An underwater vehicle is hauled out by its tether. This part takes the shackle and passes the pull to deck and hull. Distances run aft from the rear plate; heights are from the hull's axis; all lies on the centre plane.

- Shackle: 8 mm D, behind the deck's tail at 126 mm. Pull 880 N, level or 45° upward.
- Deck: underside at +63.5 mm; M3 screws from above at 79, 93, 107 and 121 mm.
- Hull: M3 screws at +54.5 and −54.5 mm, driven from behind.
- Two thruster ducts, axes 52 mm either side at +13.5 mm, run from 64 to 109 mm. Near axis height they leave 5.4 mm between them as far as 86 mm, then 10 mm.
- A cap fitting at +32 mm, with its lead, stays reachable.
- A 16 mm socket is tied alongside with two 4.8 mm ties, at least 60 mm below the shackle. Its sleeve, from 127 mm on, stays free.
- Fresh and sea water; 100 a year.

All the interfaces lie on one plane, so a single upright plate can reach them. I laser it from 6 mm 5052, then drill and tap its edges. The screws enter edgewise: a 3.4 mm foot hole leaves 1.3 mm each side in 6 mm, and only 0.8 mm in 5 mm. Between the ducts the plate has about 2 mm a side.

A level pull puts 220 N of shear on each deck screw. The 10 mm eye in a 22 mm boss has 72 mm² beside the hole, so 880 N gives 12 MPa. For a slanted pull, a thin bar under the deck reaches the upper foot and a strut reaches the lower one. The plate is cut away between them, which clears the cap's fitting and the ducts' narrowest place. The bar also leaves room for the upper screw's key.

A spur below the strut carries the socket, 68 mm under the eye, with shallow notches that stop the ties sliding. The feet's screws are the highly stressed spot and need a proof pull.

The model, in build123d:

```python
"""Tether anchor. Takes the shackle of the tether's strain relief. The deck carries the pull along the hull; the two feet, on the top and bottom hull screws, pass a pull up or down to the stern flange. y runs aft and z up from the vehicle's own origin: the rear plate's aft face is y = 327, the hull's axis z = 68."""

import math
from build123d import *

M3_CLEAR = 3.4
PITCH = {2: 0.4, 3: 0.5, 4: 0.7, 5: 0.8, 10: 1}
SHEET = 3
AXIS_Z = 68
TUBE_L = 300
COLLAR_T = 7
BOLT_PCD = 109
DOME_Y = 2
DOME_WALL = 4
CAP_RIM = 4
BOW_Y = DOME_Y + DOME_WALL  # outer face of the bow flange
TUBE_Y = BOW_Y + COLLAR_T
STERN_Y = TUBE_Y + TUBE_L + COLLAR_T  # outer face of the stern flange
CAP_Y = STERN_Y + CAP_RIM
DECK_Z = 134.5
DECK_Y1 = 453
UNDER_Z = DECK_Z - SHEET
ANCHOR_T, ANCHOR_EYE, ANCHOR_BOSS, ANCHOR_EYE_AT = 6, 10, 22, (465, 110)  # the tether's eye, for an 8 mm D shackle, hangs behind and below the deck's tail
ANCHOR_HEAD_Y, ANCHOR_FOOT, ANCHOR_SLIT = 402, (8, 10), (48, 70)  # its strut passes under the narrowest place between the ducts
ANCHOR_KEY_WAY = (40, 6.6)  # room behind its upper foot for the screw and the key
ANCHOR_SCREWS = [(0, ANCHOR_HEAD_Y + 4 + 14 * k) for k in range(4)]
SPUR_H, SPUR_END, SPUR_NOTCH = 12, 447, (6, 1, 0.4)  # a notch above and below for each tie: width, depth, corner
SOCKET_TIES = (426, 438)
SOCKET_Z = ANCHOR_SLIT[0] - SPUR_H / 2
UP, DOWN = (Align.CENTER, Align.CENTER, Align.MIN), (Align.CENTER, Align.CENTER, Align.MAX)


def polar(radius, angle):
    return radius * math.cos(math.radians(angle)), radius * math.sin(math.radians(angle))


def tapped(m, thread, drilled):
    """A blind tapped hole below the present locations."""
    Cylinder(m / 2, thread, align=DOWN, mode=Mode.SUBTRACT)
    Cylinder((m - PITCH[m]) / 2, drilled, align=DOWN, mode=Mode.SUBTRACT)


def facing(at, way):
    """A place whose z axis points along way."""
    return Plane(at, z_dir=way).location


def same(a, b):
    return abs(a - b) < 0.01


ANCHOR_Y, ANCHOR_FEET, ANCHOR_THREAD = CAP_Y + SHEET, [AXIS_Z + s * BOLT_PCD / 2 for s in (-1, 1)], (8, 9.5)


def anchor_face():
    """In y and z: a head under the deck, the eye, a bar to the upper foot, and a strut to the lower with the socket's spur."""
    y, (z, upper), (long, high), (low, top) = ANCHOR_Y, ANCHOR_FEET, ANCHOR_FOOT, ANCHOR_SLIT
    bar = upper + ANCHOR_KEY_WAY[1] / 2
    spur_root = ANCHOR_HEAD_Y - SPUR_H * (ANCHOR_HEAD_Y - y - long) / (low - z - high / 2)  # on the strut's lower edge
    under, over = (Vector(ANCHOR_EYE_AT) + Vector(polar(ANCHOR_BOSS / 2, angle)) for angle in (-50, 55))
    knees = [(ANCHOR_HEAD_Y, low), (ANCHOR_HEAD_Y + 14, top + 10), (ANCHOR_HEAD_Y, upper - high / 2), (y + long + ANCHOR_KEY_WAY[0], bar)]
    with BuildSketch() as face:
        with BuildLine():
            Polyline(over, (DECK_Y1, UNDER_Z), (y, UNDER_Z), (y, upper - high / 2), (y + long, upper - high / 2), (y + long, bar), knees[3], knees[2], knees[1],
                     (ANCHOR_HEAD_Y, top), (y, z + 14), (y, z - high / 2), (y + long, z - high / 2), (y + long, z + high / 2),
                     (spur_root, low - SPUR_H), (SPUR_END, low - SPUR_H), (SPUR_END, low), knees[0], under)
            RadiusArc(under, over, -ANCHOR_BOSS / 2)
        make_face()
        for radius, corners in ((12, [*knees[1:], (spur_root, low - SPUR_H)]), (5, knees[:1])):
            fillet([v for v in face.vertices() if any(same(v.X, a) and same(v.Y, b) for a, b in corners)], radius)
        fillet([v for v in face.vertices() if same(v.X, SPUR_END) or same(v.X, y + long) and v.Y < upper], 1.5)
        with Locations(*[(at, SOCKET_Z) for at in SOCKET_TIES]), GridLocations(0, SPUR_H, 1, 2):
            Rectangle(SPUR_NOTCH[0], 2 * SPUR_NOTCH[1], mode=Mode.SUBTRACT)
        fillet([v for v in face.vertices() if v.Y < top and any(same(abs(v.X - at), SPUR_NOTCH[0] / 2) for at in SOCKET_TIES)], SPUR_NOTCH[2])
        with Locations(ANCHOR_EYE_AT):
            Circle(ANCHOR_EYE / 2, mode=Mode.SUBTRACT)
    return face.sketch


with BuildPart() as anchor:
    extrude(Plane.YZ * anchor_face(), ANCHOR_T / 2, both=True)
    with Locations(*[(x, y, UNDER_Z) for x, y in ANCHOR_SCREWS]):
        tapped(3, *ANCHOR_THREAD)
    with Locations(*[facing((0, ANCHOR_Y, z), (0, 1, 0)) for z in ANCHOR_FEET]):
        Cylinder(M3_CLEAR / 2, ANCHOR_FOOT[0], align=UP, mode=Mode.SUBTRACT)

result = anchor.part
```
